Your part is the tension member of a hand-tightened clamp. It swings about a pin in one lug, drops into an open slot in the opposite lug, and a wing nut on it draws the lugs together.

Measure everything from the pin's axis. The pin is 3.9 mm and may swell to 4.0 mm when riveted. It crosses a fork 5.6 mm wide whose floor is 6.7 mm away. The opposite slot is also 5.6 mm wide. The nut is M5 x 0.8 with 8.2 mm of thread. Its seat lies at 13.2 mm with the clamp shut empty, at about 18 mm on flanges, and at about 29 mm while the bolt is swung in. At least five turns must be engaged then.

Worst pull: 1.7 kN. It must stay free of rust without plating, in a clean room. We use 20,000 a year.

An eye on a threaded shank can be formed from wire with little waste. A 9 mm ball is cold headed on 304 wire, trimmed to flats 5.2 mm apart and drilled; the thread is rolled. The eye has 0.2 mm free on each side in the fork, and its 4.1 mm hole turns freely on a swollen pin.

The bolt is 37 mm long from the pin's axis. Its thread starts at 10 mm, below the nut's lowest seat, and ends at 36.4 mm. With the nut out at 29 mm, 7 mm remains engaged, or about nine turns.

At 1.7 kN the M5 thread, with 14.2 mm² of stress area, sees 120 MPa, which is low for cold-worked stainless. The eye has more section beside its hole, about 23 mm². A 1 mm fillet joins ball and shank, and a 0.6 mm chamfer helps the nut to start. Anti-seize keeps the thread from galling.

The model, in CadQuery:

```python
"""Swing bolt."""

import cadquery as cq

BOLT_HOLE_D = 4
PIN_PLAY = 0.1
EYE_HOLE_D = BOLT_HOLE_D + PIN_PLAY
THREAD_D = 5
BOLT_L = 37  # from the eye's centre
TIP_CHAMFER = 0.6
EYE_D = 9
EYE_T, NECK_R = 5.2, 1


def ball_stud():
    """The swing bolt as headed: a ball on a shank along z."""
    shank = cq.Workplane("XY").circle(THREAD_D / 2).extrude(BOLT_L)
    return (
        cq.Workplane("XY")
        .sphere(EYE_D / 2)
        .union(shank)
        .edges(cq.selectors.NearestToPointSelector((0, 0, EYE_D / 2)))
        .fillet(NECK_R)
        .faces(">Z")
        .edges()
        .chamfer(TIP_CHAMFER)
    )


eye_hole = cq.Workplane("XZ").circle(EYE_HOLE_D / 2).extrude(EYE_D, both=True)

bolt = (
    ball_stud()
    .intersect(cq.Workplane("XY").box(2 * EYE_D, EYE_T, 3 * BOLT_L))  # the eye's flats
    .cut(eye_hole)
)

result = bolt
```
